Sprung bolt that holds a drop-down door shut and is drawn back by one finger. Datum: the seat inside the door, with positions up from the hinge axis. Sizes in mm.

- Catches behind a steel lip 1 thick, its rear face 1.8 above the seat, spanning 35.4 to 38.2. The window above the lip is 20 wide and open to 40.2.
- Must snap in when the door is pushed shut.
- Runs in a housing: channel 14.4 wide, with side grooves 16.8 wide overall and 1.8 high that end at 33.1. A stop face 6.6 high stands at 9.5.
- Travel 5.5 toward the hinge. A spring 4.5 in diameter presses on it at 19 with 4 to 7.5 N.
- The door is 2.5 thick at the seat, with a slot 10.8 wide from 18.6 to 27.9 for the finger.
- Pull from the lip: up to 9 N. Indoors, dry running.
- 8,000 a year.

It rubs on plastic and steel without grease, so the slider is acetal, injection moulded in one piece with its finger tab.

The tongue reaches 39.8 mm, 4.4 mm past the lip's lower edge, and sits 0.2 mm behind the lip. Drawn back 5.5 mm, it ends at 34.3 mm and clears the lip by 1.1 mm. Its far side is a curved ramp, so the lip pushes it back as the door closes.

The body is 14 mm wide. Wings 16.4 mm wide run in the grooves and stop at their end. The nose at 15 mm meets the housing's face after the full travel. A pocket in the nose takes the spring at 19 mm.

The tab is 10 × 3 mm and stands 6.4 mm proud of the door, enough for a fingertip. Three pockets cored from the sole leave side walls of 1.3 mm, so the thick body does not sink.

The part in CadQuery (millimetres):

```python
"""Latch slider."""

import cadquery as cq

DRAFT = 1
LATCH_TRAVEL = 5.5
LATCH_WALL = 1.3
HOUSING_W = 19.4
BLOCK_Y = 9.5
BLOCK_H = 6.6
SLIDER_W, SLIDER_Y, SOLE, WING_H, TONGUE_Y, TONGUE_Z = 14, (19, 33.1), 0.1, 1.6, 39.8, 2
RAMP = [(TONGUE_Y, TONGUE_Z + 0.6), (36.9, 6.6), (33.2, 10)]         # 50 degrees off the z axis where the lip lands, 30 at the tip
GRIP_Y, GRIP, GRIP_H = 26, (10, 3), 9
SLIDER_CORES = [(20.3, 4.2, 6.6), (27.5, 4.3, 8.7), (SLIDER_Y[1], 2.8, 6)]     # y, length and depth
SPRING_ROOM = 5
POCKETS = [(-4.7, 2), (0, SPRING_ROOM), (4.7, 2)]       # x and width: the spring's, and a cored one each side

y0, y1 = SLIDER_Y
nose, wall = BLOCK_Y + LATCH_TRAVEL, LATCH_WALL

# hood, arched back, ramp and tongue
body = (
    cq.Workplane("YZ")
    .polyline([(y0, 7.4), (y0, BLOCK_H), (nose, BLOCK_H), (nose, SOLE), (y1, SOLE), (y1, TONGUE_Z), (TONGUE_Y, TONGUE_Z), RAMP[0]])
    .threePointArc(RAMP[1], RAMP[2])
    .threePointArc((GRIP_Y, 10), (y0, 7.4))
    .close()
    .extrude(SLIDER_W, both=True)
)
drafted = (
    cq.Workplane("XY", origin=(0, nose + TONGUE_Y / 2, 0))
    .rect(SLIDER_W, TONGUE_Y)
    .extrude(12, taper=DRAFT)
)
body = body.intersect(drafted)

# wings
wings = (
    cq.Workplane("XY", origin=(0, (y0 + y1) / 2, SOLE))
    .box(HOUSING_W - 2 * wall - 0.4, y1 - y0, WING_H - SOLE, centered=(True, True, False))
)
body = body.union(wings)

for y, length, depth in SLIDER_CORES:
    core = (
        cq.Workplane("XY", origin=(0, y + length / 2, 0))
        .rect(SLIDER_W - 2 * wall, length)
        .extrude(depth, taper=DRAFT)
    )
    body = body.cut(core)

for x, w in POCKETS:
    pocket = (
        cq.Workplane("XY", origin=(x, y0 - 5 / 2, 0))
        .rect(w, 5)
        .extrude(SPRING_ROOM, taper=DRAFT / 2)
    )
    body = body.cut(pocket)

# finger tab, through the door
tab = (
    cq.Workplane("back", origin=(0, GRIP_Y, SOLE))
    .rect(*GRIP)
    .extrude(GRIP_H, taper=DRAFT)
)

result = body.union(tab)
```
